Close the back of a motor's encoder to IP65 and carry its cable receptacle, at about 90 °C, 20,000 times a year. Distances run rearward from the rear face of the encoder's base, an octagon 78 across. Places (x, y) are taken from the motor's axis, seen from the shaft's end, with x to the right and y up. A spigot of 71.6 stands 6 out of it, with an O-ring of 1.5 cord at 3. The base has four 3.2 holes at (34, 24) and its quarter turns, with 3.7 of metal under the screw heads. Four M4 heads, 7 across, at (26, 34) and its quarter turns must stay reachable. Inside, a board of 69 and its wires reach 26.3. The receptacle points up, with its axis at 11.5: flange 38 square, screws on a 29.4 square, barrel 28.6, and 12 deep with its solder cups. Its flange may stand 65 above the motor's axis. Under the flange goes a gasket 1 thick, squeezed to 0.8. The motor's end plate stands 9.5 ahead of the base's face, and the cover may reach 40 back.

Cup and receptacle seat are one moulding, so no joint between them can leak. PBT with 30% glass keeps its shape at 90 °C.

The cup has a bore of 72 and ends 30.5 back, with 28 inside for board and wires. Draft would loosen the O-ring, so 3 mm of the bore there is straight. The flange follows the octagon, with notches 8.4 wide for the M4 heads. Tapping screws come through the base into blind holes 6.4 deep.

The tower is 38 square and 58 above the axis. Its front overhangs the base and stays 2 behind the end plate. Four 4 mm holes take metal inserts for the receptacle's screws, which are undone at repairs.

Core and cavity form the cup, and a slide the tower's inside. The face under the overhang leans 4 degrees, so that the mould shuts there without rubbing.

CAD program (FreeCAD, mm):

```python
"""Encoder cover, built on the motor's axis: Z runs forward to the shaft, Y up to the receptacle, and the base's rear face lies at z = -114.5."""

import FreeCAD as App
import Part
from FreeCAD import Vector
from math import radians, sin, tan

DRAFT = 1
QUARTERS = (0, 90, 180, 270)
GASKET_GAP = 0.8
INSERT_D, INSERT_L = 4, 6  # the holes into which the inserts' knurls melt, and the inserts' length, of which GASKET_GAP stands out and stops the flange
OCTAGON, OCTAGON_FLAT = 78, 56
BASE_REAR, COVER_FLANGE_REAR, COVER_REAR = -114.5, -122, -145
COVER_D, COVER_WALL, COVER_BORE, COVER_NOTCH_D = 77.4, 2.5, 72, 8.4
TOWER = 38
TOWER_TOP = 58
SIGNAL_Z = -126
SIGNAL_PITCH = 29.4
ENCODER_SCREW_AT = (26, 34)
COVER_SCREW_AT = (34, 24)
ORIGIN, Z_AXIS = Vector(0, 0, 0), Vector(0, 0, 1)


def turned(point, angle):
    v = App.Rotation(Z_AXIS, angle).multVec(Vector(point[0], point[1], 0))
    return v.x, v.y


def square_of(pitch):
    return [turned((pitch / 2, pitch / 2), a) for a in QUARTERS]


COVER_SCREWS = [turned(COVER_SCREW_AT, a) for a in QUARTERS]


def rounded(points):
    """A polygon; a third number is the radius of that corner."""
    flat = [Vector(p[0], p[1], 0) for p in points]
    count = len(points)
    corners = []
    for i, point in enumerate(points):
        corner = flat[i]
        if len(point) == 3:
            radius = point[2]
            before = (flat[i - 1] - corner).normalize()
            after = (flat[(i + 1) % count] - corner).normalize()
            half = before.getAngle(after) / 2
            bisector = (before + after).normalize()
            reach = radius / tan(half)
            corners.append([corner + before * reach, corner + bisector * (radius / sin(half) - radius), corner + after * reach])
        else:
            corners.append([corner])
    edges = []
    for i, corner in enumerate(corners):
        if len(corner) == 3:
            edges.append(Part.Arc(*corner).toShape())
        edges.append(Part.LineSegment(corner[-1], corners[(i + 1) % count][0]).toShape())
    return Part.Face(Part.Wire(edges))


def revolved(points):
    """A section of (radius, z), revolved about Z."""
    section = rounded(points).rotated(ORIGIN, Vector(1, 0, 0), 90)
    return section.revolve(ORIGIN, Z_AXIS, 360)


def across(points):
    """A section of (y, z), extruded by TOWER to each side."""
    corners = [Vector(-TOWER, y, z) for y, z in points]
    return Part.Face(Part.makePolygon(corners + corners[:1])).extrude(Vector(2 * TOWER, 0, 0))


def tapered(face, depth, taper):
    """A face in XY, extruded down and narrowing by the taper."""
    outline = face.OuterWire
    end = outline.makeOffset2D(-depth * tan(radians(taper))).translated(Vector(0, 0, -depth))
    return Part.makeLoft([outline, end], True, True)


def drafted_hole(radius, depth, at, direction):
    return Part.makeCone(radius, radius - depth * tan(radians(0.6)), depth, at, direction)


def octagon():
    corners = [turned((OCTAGON / 2, side * OCTAGON_FLAT / 2), a) for a in QUARTERS for side in (-1, 1)]
    return rounded([(*corner, 2) for corner in corners])


TOWER_FRONT, TOWER_FOOT, TOWER_FLOOR, PASSAGE_Z = SIGNAL_Z + TOWER / 2, OCTAGON / 2 + 0.3, OCTAGON / 2 + 2.8, -121
SHUT_OFF = 4  # lean of the face under the tower's overhang, and of the step in the mould's parting that runs on from it
TOWER_LIP = TOWER_FOOT + (TOWER_FRONT - BASE_REAR) * tan(radians(SHUT_OFF))
TOWER_PLANE = App.Placement(Vector(0, TOWER_TOP, SIGNAL_Z), App.Rotation(Vector(0, 0, 1), Vector(1, 0, 0), Vector(0, 1, 0), "ZXY"))


def cover_room():
    """The inside of the cup: a short true seat for the O-ring, then draft."""
    r = COVER_BORE / 2
    return revolved([(0, BASE_REAR), (r + 0.6, BASE_REAR), (r, BASE_REAR - 1), (r, BASE_REAR - 4), (r - 0.3, COVER_REAR + COVER_WALL, 1), (0, COVER_REAR + COVER_WALL)])


def tower_room():
    """The inside of the tower, open to the cup behind the O-ring, and the holes of its four inserts."""
    half = TOWER / 2 - COVER_WALL
    boss = half - 11.4 / 2
    corner = [(half, boss), (boss, boss, 3.6), (boss, half)]
    mouth = rounded([(*turned(p[:2], a), *p[2:]) for a in QUARTERS for p in corner])
    room = tapered(mouth, 28, 0.7).transformed(TOWER_PLANE.toMatrix())
    room = room.cut(across([(0, BASE_REAR - 2.8), (TOWER_FLOOR, BASE_REAR - 2.4), (TOWER_FLOOR, TOWER_FRONT), (0, TOWER_FRONT)]))
    room = room.cut(Part.makeCylinder(COVER_D / 2, TOWER, Vector(0, 0, PASSAGE_Z)))
    down = Vector(0, -1, 0)
    holes = []
    for x, y in square_of(SIGNAL_PITCH):
        at = TOWER_PLANE.multVec(Vector(x, y, 0))
        holes.append(Part.makeCylinder(INSERT_D / 2, INSERT_L - GASKET_GAP, at, down))
        holes.append(drafted_hole(1.85, 10 if x > 0 else 16.5, at + down * (INSERT_L - GASKET_GAP), down))
    return room.multiFuse(holes)


def cover_skin():
    lean = tan(radians(0.6))
    r = COVER_NOTCH_D / 2
    notch = Part.Face(Part.Wire([
        Part.Arc(Vector(0, r, 0), Vector(-r, 0, 0), Vector(0, -r, 0)).toShape(),
        Part.LineSegment(Vector(0, -r, 0), Vector(10, -r, 0)).toShape(),
        Part.Arc(Vector(10, -r, 0), Vector(10 + r, 0, 0), Vector(10, r, 0)).toShape(),
        Part.LineSegment(Vector(10, r, 0), Vector(0, r, 0)).toShape(),
    ]))
    notch = notch.rotated(ORIGIN, Z_AXIS, 70).translated(Vector(*ENCODER_SCREW_AT, 0))
    outline = octagon().cut([notch.rotated(ORIGIN, Z_AXIS, a) for a in QUARTERS]).Faces[0]
    flange = tapered(outline, BASE_REAR - COVER_FLANGE_REAR, DRAFT).translated(Vector(0, 0, BASE_REAR))
    cup = revolved([(0, BASE_REAR), (COVER_D / 2, BASE_REAR), (COVER_D / 2 - 0.35, COVER_REAR, 0.8), (0, COVER_REAR)])
    corners = [(TOWER / 2 + TOWER * lean, TOWER_FRONT), (-TOWER / 2 - TOWER * lean, TOWER_FRONT), (-TOWER / 2, COVER_REAR), (TOWER / 2, COVER_REAR)]
    top = [Vector(x, TOWER_TOP, z) for x, z in corners]
    tower = Part.Face(Part.makePolygon(top + top[:1])).extrude(Vector(0, 30 - TOWER_TOP, 0))
    # the tower's front overhangs the base
    tower = tower.cut(across([(0, BASE_REAR), (TOWER_FOOT, BASE_REAR), (TOWER_LIP, TOWER_FRONT), (0, TOWER_FRONT)]))
    return flange.multiFuse([cup, tower]).removeSplitter()


def flange_holes():
    down = Vector(0, 0, -1)
    holes = [drafted_hole(2.4 / 2, 6.4, Vector(x, y, BASE_REAR), down) for x, y in COVER_SCREWS]
    # pockets that keep the flange's walls even
    for x, y in [turned(at, a) for at in ((32, 28.6), (35.6, 19), (35.6, -18.5)) for a in QUARTERS]:
        holes.append(drafted_hole(1.4, 5, Vector(x, y, BASE_REAR), down))
    return holes


cover = cover_skin().cut([cover_room(), tower_room(), *flange_holes()])

result = cover.removeSplitter()
Part.show(result)
```
